A telescopic shaft turns the gripper of a fast delta robot. This is its inner member: it hangs from a universal joint, slides in the outer tube and swings with the arms, so mass matters.

Distances are from the upper joint's centre:

- The joint's hub has a hexagonal bore, 17.56 across flats, from 16 to 30, and a Ø4 coiled spring pin at 23, pressed across hub and bar.
- The tube's plastic guide has the same hexagonal bore. Its lower end lies 601.5 above the lower joint's centre.
- A piston, 12 thick, is held on the free end by an M5 screw and runs in the tube.
- The shaft must work up to 1208 between joint centres without the piston meeting the guide.
- At its shortest, the tube's floor is 628.5 away.
- Torque: 12 N m rated, 30 N m peak, reversing.
- 40 a year.

Both bores are hexagons, so drawn hexagon bar, 17.46 across flats, fits as it comes. It needs only sawing, a cross hole and an end thread. In 6061 the bar weighs 0.43 kg; steel would weigh about 1.2 kg and swing with every pick. 

At 30 N m the torsion is about 30,000 / 1,000 mm³ = 30 MPa. The bar has 0.1 of play in the hub's hexagon and the Ø4 pin has none, so the pin takes the torque first: 30,000 / 17.46 = 1.7 kN in each of its two shear planes, and a Ø4 coiled pin shears at 3.8 kN or more in each. It presses on the bar's hole with at most 6 × 30,000 / (4 × 17.46²) = 150 MPa, and 6061-T6 yields at about 275. Should the hole wear, the flats take over after half a degree. The pin also keeps the bar from sliding out.

The length follows from both ends of the stroke. At 1208 the guide's lower end is 606.5 from the datum, so the bar must reach beyond that. At the shortest length, bar and piston must stop before 628.5, so the bar may not pass 616.5. I end it at 615. The shaft then works to 1216, and 1.5 remains at the bottom. Starting at 16, the bar is 599 long.

The part in CadQuery (millimetres):

```python
"""Hex shaft, drawn upside down: z runs from the upper joint's centre toward the free end."""

import math
import cadquery as cq

PITCH = 0.8
TAP_DRILL = 4.2
YOKE_THROAT = 16
YOKE_PIN_Z = 23
YOKE_PIN_D = 4
HEX_BAR = dict(type="hex", af=17.462)
HEX_END = 615
HEX_THREAD = dict(d=5, depth=12)


def tapped(z, d, core, pitch, depth):
    """A blind metric thread, drilled three pitches deeper; threads are plain, at the major diameter."""
    drilled = depth + 3 * pitch
    tip = drilled + core / 2 / math.tan(math.radians(59))
    return (
        cq.Workplane("XZ", origin=(0, 0, z))
        .polyline([(0, 0), (d / 2, 0), (d / 2, -depth), (core / 2, -depth), (core / 2, -drilled), (0, -tip)])
        .close()
        .revolve(360, (0, 0), (0, 1))
    )


def cross_hole(z, reach, d=YOKE_PIN_D):
    return cq.Workplane("XZ", origin=(0, 0, z)).circle(d / 2).extrude(reach, both=True)


result = (
    cq.Workplane("XY", origin=(0, 0, YOKE_THROAT))
    .polygon(6, HEX_BAR["af"] / math.cos(math.radians(30)))
    .extrude(HEX_END - YOKE_THROAT)
    .cut(cross_hole(YOKE_PIN_Z, HEX_BAR["af"]))
    .cut(tapped(HEX_END, HEX_THREAD["d"], TAP_DRILL, PITCH, HEX_THREAD["depth"]))
)
```
